Each grinding disc of a floor grinder hangs on a vertical spindle through an oil-filled case. Heights in mm, from the lower bearing's lower face:

| Neighbour | Bore | Height |
|---|---|---|
| Disc hub, key 8 wide, held by an M10 end screw and washer | 28 | -35 to -12 |
| Lower shaft seal | 35 | -9 to -2 |
| Lower ball bearing | 35 | 0 to 17 |
| Gear, key 10 wide | 38 | 21 to 53 |
| Upper ball bearing | 35 | 53 to 70 |
| Upper shaft seal | 35 | 72 to 79 |
| Pinion, key 5 wide, with circlip | 15 | 82 to 102 |

- A fixed plate lies at 112.
- Torque 38 N m at the gear, peaks of 57 N m, reversing; upward thrust 750 N, to be taken by the upper bearing.
- Seals are fitted last, over the ends.
- 1,200 a year.

The order of assembly shapes this shaft. The gear goes on from above against a 43 mm collar, 4 mm thick, which also stops the lower bearing. The upper bearing sits on the gear's boss. Upward thrust thus runs from collar to gear to upper bearing.

Bearings must pass the places where the seals will run. Those tracks are 34.9 mm, just under the 35.02 mm press seats. A cone from 32 mm leads each seal's lip on to its track.

The thinnest place is the 15 mm pinion seat. If all 57 N m went through it, about 12 mm of core beside the keyway would see 170 MPa in shear. 42CrMo4 bears that.

The spindle is turned, its keyways milled, and the length between the end seats induction-hardened for the seal lips; seats and tracks are then ground. The lower end stops 0.5 mm short of the hub's seat, so that the screw clamps the hub and not the shaft. The top ends 6 mm under the plate.

The model, in FreeCAD:

```python
"""Spindle. z is the height over the floor; the lower bearing's lower face, from which the brief measures, lies at z = 89."""

import math
import FreeCAD as App
import Part
from FreeCAD import Vector

PITCH = {3: 0.5, 4: 0.7, 5: 0.8, 6: 1, 8: 1.25, 10: 1.5, 12: 1.75, 16: 2}
TAP_DRILL = {3: 2.5, 4: 3.3, 5: 4.2, 6: 5, 8: 6.8, 10: 8.5, 12: 10.2, 16: 14}
KEY = {5: (5, 3, 2.3), 8: (7, 4, 3.3), 10: (8, 5, 3.3), 12: (8, 5, 3.3)}  # DIN 6885 by width: height, depth in the shaft, in the hub
B6207 = (35, 72, 17)
SPINDLE_SEAL = (35, 52, 7)
SEAL_TRACK = 0.1
CLIP_15 = (14.3, 1, 1.1)  # DIN 471
TIGHT, SLIP = 0.02, 0.05  # on a shaft's diameter: pressed, or pushed by hand
LEAD = -0.5  # lead-in chamfer
DISC_HUB_SEAT = 54
DISC_HUB_TOP = 77
DISC_HUB_BORE = 28
CASE_Z = 80
SPLIT_Z = 142
LOWER_Z = 89  # the lower bearings stand here, the upper ones on the split
GEAR_Z = LOWER_Z + B6207[2]
GEAR_BORE = 38
SHOULDER_T, SHOULDER_D = 4, 43
LID_BOSS_Z = 168
PINION_Z, PINION_W, PINION_BORE = 171, 20, 15


def chamfered(corners):
    """The corners, with each chamfer as its two ends."""
    out = []
    for before, corner, after in zip([corners[-1], *corners], corners, [*corners[1:], corners[0]]):
        if len(corner) == 3:
            for other in (before, after):
                part = -corner[2] / math.dist(corner[:2], other[:2])
                out.append(tuple(corner[i] + (other[i] - corner[i]) * part for i in (0, 1)))
        else:
            out.append(corner)
    return out


def turned(corners):
    """A half section (radius, z), turned about z."""
    points = [Vector(r, 0, z) for r, z in chamfered(corners)]
    profile = Part.Face(Part.makePolygon(points + [points[0]]))
    return profile.revolve(Vector(0, 0, 0), Vector(0, 0, 1), 360)


def blind_thread(d, depth):
    """A tapped hole down from z = 0, drilled three pitches deeper."""
    core, floor = TAP_DRILL[d] / 2, -depth - 3 * PITCH[d]
    return turned([(0, 1), (d / 2, 1), (d / 2, -depth), (core, -depth), (core, floor), (0, floor - 0.6 * core)])


def keyway(shaft, width, length, middle):
    """The pocket for a parallel key, on the +x side of a shaft."""
    x, r = shaft / 2 - KEY[width][1], width / 2
    low, high = middle - length / 2 + r, middle + length / 2 - r
    slot = Part.Wire([
        Part.LineSegment(Vector(x, r, low), Vector(x, r, high)).toShape(),
        Part.Arc(Vector(x, r, high), Vector(x, 0, high + r), Vector(x, -r, high)).toShape(),
        Part.LineSegment(Vector(x, -r, high), Vector(x, -r, low)).toShape(),
        Part.Arc(Vector(x, -r, low), Vector(x, 0, low - r), Vector(x, r, low)).toShape(),
    ])
    return Part.Face(slot).extrude(Vector(KEY[width][0], 0, 0))


UPPER_Z = SPLIT_Z + B6207[2]


def groove(d, low, high):
    """A groove in a shaft, down to that diameter."""
    return turned([(d / 2, low), (d / 2 + 5, low), (d / 2 + 5, high), (d / 2, high)])


GEAR_SEAT, PINION_TOP = GEAR_Z + SHOULDER_T, PINION_Z + PINION_W
SPINDLE_TRACK = SPINDLE_SEAL[0] - SEAL_TRACK
SEAL_LEAD = (32, 55)
SPINDLE_STEPS = [(DISC_HUB_BORE - SLIP, DISC_HUB_SEAT + 0.5, DISC_HUB_TOP), (SEAL_LEAD[0], DISC_HUB_TOP, CASE_Z, SPINDLE_TRACK), (SPINDLE_TRACK, CASE_Z, LOWER_Z),
                 (B6207[0] + TIGHT, LOWER_Z, GEAR_Z), (SHOULDER_D, GEAR_Z, GEAR_SEAT), (GEAR_BORE + TIGHT, GEAR_SEAT, SPLIT_Z - 1), (B6207[0] + TIGHT, SPLIT_Z - 1, UPPER_Z),
                 (SPINDLE_TRACK, UPPER_Z, LID_BOSS_Z), (SPINDLE_TRACK, LID_BOSS_Z, PINION_Z, SEAL_LEAD[0]), (PINION_BORE - SLIP, PINION_Z, PINION_TOP + 4)]
SPINDLE_KEYS = [(DISC_HUB_BORE, 8, 20, 65.5), (GEAR_BORE, 10, 25, 125), (PINION_BORE, 5, 16, PINION_Z + PINION_W / 2)]
SPINDLE_GROOVE = (CLIP_15[0], PINION_TOP, PINION_TOP + CLIP_15[2])


def stepped_shaft(steps):
    """The half section of a shaft of steps, with a lead-in on each outer corner of a cylinder where the diameter drops by more than 1.5."""
    corners, ends = [(0, steps[0][1])], [(0, 0), *[(d, cone[0] if cone else d) for d, low, high, *cone in steps], (0, 0)]
    for k, (_, low, high, *cone) in enumerate(steps):
        for d, z, other in ((ends[k + 1][0], low, ends[k][1]), (ends[k + 1][1], high, ends[k + 2][0])):
            if (d / 2, z) != corners[-1]:
                corners.append((d / 2, z, LEAD) if d > other + 1.5 and not cone else (d / 2, z))
    return corners + [(0, steps[-1][2])]


spindle = turned(stepped_shaft(SPINDLE_STEPS))
spindle = spindle.cut(groove(*SPINDLE_GROOVE))
for key in SPINDLE_KEYS:
    spindle = spindle.cut(keyway(*key))
thread = blind_thread(10, 22)
thread.Placement = App.Placement(Vector(0, 0, SPINDLE_STEPS[0][1]), App.Rotation(Vector(1, 0, 0), 180))
spindle = spindle.cut(thread)

result = spindle
Part.show(result)
```
